- Needed: 200 a year, for the turning head of a sewer camera.
- It closes one side of the fork that holds the camera module, over the end of the module's hollow pivot.
- Datum: the pivot's axis, and the fork's flat face, 29 mm from the head's axis. Forward is positive.
- The face has a round pocket 17 mm across on the pivot, and M2 threads at 10 mm forward, ±7.5 across, and at 13 mm back, ±16.5 across. The flat ends 17 mm behind the pivot.
- The fork's nose is round about the head's axis: 37.5 mm in radius where the flat ends, 36 mm at 2.5 mm behind the pivot, and from there rounded at 28 mm to a tip 25.5 mm ahead of the pivot.
- Wires come out of the pivot 3.6 mm below the face and turn sideways; they need about 6 mm above the pivot's end.
- The head turns in the pipe and is 84 mm across behind the fork; the cover must stay inside that.
- Flooded pipes outside, gas at up to 0.7 bar inside. It gets knocked against pipe walls.

Wires need room inside, walls knock from outside, and a seal has to fit between pocket and screws.

I mill the cover from 6061 and anodise it black. Its outside continues the fork's rounded nose, and its screw heads are sunk, so no edge catches as the head turns. Over the pivot a low crown of 16 mm radius rises to 37 mm from the head's axis, 5 mm inside the allowed circle.

On the inside a recess 13 mm across and 3 deep gives the wires 6.6 mm in all. The crown keeps 5 mm of metal over its middle and 3.6 mm over its rim.

An O-ring 18 x 1.5 lies in a face groove 1.2 mm deep, just outside the fork's 17 mm pocket. The gas lifts the cover with only 0.07 x 299 mm² = 21 N, so four M2 screws are ample. They are countersunk M2 x 6 and sit in 90° countersinks, 4.4 mm across at 2 mm above the face.

Pan heads won't do here: 1.6 mm high, on a seat 2 mm above the face, they would reach 3.6 mm. Over the forward screws the nose is 3.2 mm high and falls to 2 mm in front, so they would stand up to 1 mm proud, where walls knock them, and deeper counterbores would break into the seal's groove. The countersunk heads end 2 mm above the face, level with the nose in front; that leaves 0.9 mm of metal under the cone and 0.25 mm beside the groove.

The part in build123d (millimetres):

```python
"""Upper cheek cover, drawn from the head's axis, with z forward: the pivot crosses that axis at z = 31.5, and the fork's flat face lies at y = 29."""

from math import asin, degrees
from build123d import *

CLEAR = {1.6: 1.8, 2: 2.2, 2.5: 2.7, 3: 3.4, 4: 4.5, 5: 5.5}
CORD, GROOVE_W, GROOVE_DEPTH = 1.5, 2, 1.2  # seal cord, squeezed by a fifth
SIDES = (-1, 1)
PAN_Z = 31.5
CHEEK_Y = 29
CHEEK_Z = 14.5
DOME_Z, DOME_R, DOME_ROUND = 29, 36, 28
CHEEK_SCREWS, CHEEK_SEAT, CHEEK_RING = [(s * x, z) for x, z in ((7.5, 41.5), (16.5, 18.5)) for s in SIDES], 31, 18
CHEEK_SINK = 4.4  # across the 90 degree countersinks at CHEEK_SEAT, where the screws' heads end
CHEEK_PROUD, WEAR_BOSS_D, CROWN_R = 1, 11, 16  # height above DOME_R; the boss is for the cover on the fork's other side, the crown for this one
STANDING = (Align.CENTER, Align.CENTER, Align.MIN)


def facing(at, way, x_dir=None):
    return Location(Plane(origin=at, x_dir=x_dir, z_dir=way))


def outline(plane, points):
    """A polygon; a third number rounds that corner."""
    with BuildSketch(plane) as sketch:
        Polygon(*[p[:2] for p in points], align=None)
        for x, y, r in (p for p in points if len(p) > 2):
            fillet(sketch.vertices().sort_by_distance((x, y, 0))[0], r)
    return sketch.sketch


def turn(profile):
    revolve(outline(Plane.XZ, profile), Axis.Z)


def holes(spots, into, *steps):
    """Stepped holes: (diameter, depth) from the mouth inward, or (diameter, depth, diameter there) for a taper."""
    points, top = [(0, 0, 0)], 0
    for d, depth, *end in steps:
        points += [p for p in ((d / 2, 0, top), ((end or [d])[0] / 2, 0, depth)) if p != points[-1]]
        top = depth
    cutter = Solid.revolve(Face(Wire.make_polygon(points + [(0, 0, top)] * bool(points[-1][0]))), 360, Axis.Z)
    add([cutter.moved(facing(spot, into)) for spot in spots], mode=Mode.SUBTRACT)


def ring_groove(place, bore):
    """Face groove for an O-ring of that bore, cut along the z of its place."""
    with BuildSketch(place) as ring:
        Circle((bore + CORD + GROOVE_W) / 2)
        Circle((bore + CORD - GROOVE_W) / 2, mode=Mode.SUBTRACT)
    extrude(ring.sketch, GROOVE_DEPTH, mode=Mode.SUBTRACT)


DOME = [(41.2, 0), (41.5, 0.6), (36.8, 17, 30), (DOME_R, DOME_Z - 2), (DOME_R, DOME_Z + DOME_ROUND, DOME_ROUND), (0, DOME_Z + DOME_ROUND)]
crowned = True

top = DOME_R + CHEEK_PROUD
with BuildPart() as cover:
    turn([(0, 0), *DOME])
    extrude(outline(Plane.YZ, [(CHEEK_Y, CHEEK_Z + 0.2), (50, CHEEK_Z + 0.2), (50, 70), (CHEEK_Y, 70)]), 50, both=True, mode=Mode.INTERSECT)
    if crowned:
        with Locations(facing((0, top - CROWN_R, PAN_Z), (0, 1, 0))):
            Sphere(CROWN_R, arc_size1=degrees(asin((CHEEK_Y + CROWN_R - top) / CROWN_R)), align=None)
    else:
        with Locations(facing((0, CHEEK_Y, PAN_Z), (0, 1, 0))):
            Cylinder(WEAR_BOSS_D / 2, top - CHEEK_Y, align=STANDING)
    holes([(0, CHEEK_Y, PAN_Z)], (0, 1, 0), (13, 3))  # room for the wires to turn
    ring_groove(facing((0, CHEEK_Y, PAN_Z), (0, 1, 0)), CHEEK_RING)
    holes([(x, 40, z) for x, z in CHEEK_SCREWS], (0, -1, 0), (CHEEK_SINK, 40 - CHEEK_SEAT),
          (CHEEK_SINK, 40 - CHEEK_SEAT + (CHEEK_SINK - CLEAR[2]) / 2, CLEAR[2]), (CLEAR[2], 40 - CHEEK_Y))

result = cover.part
```
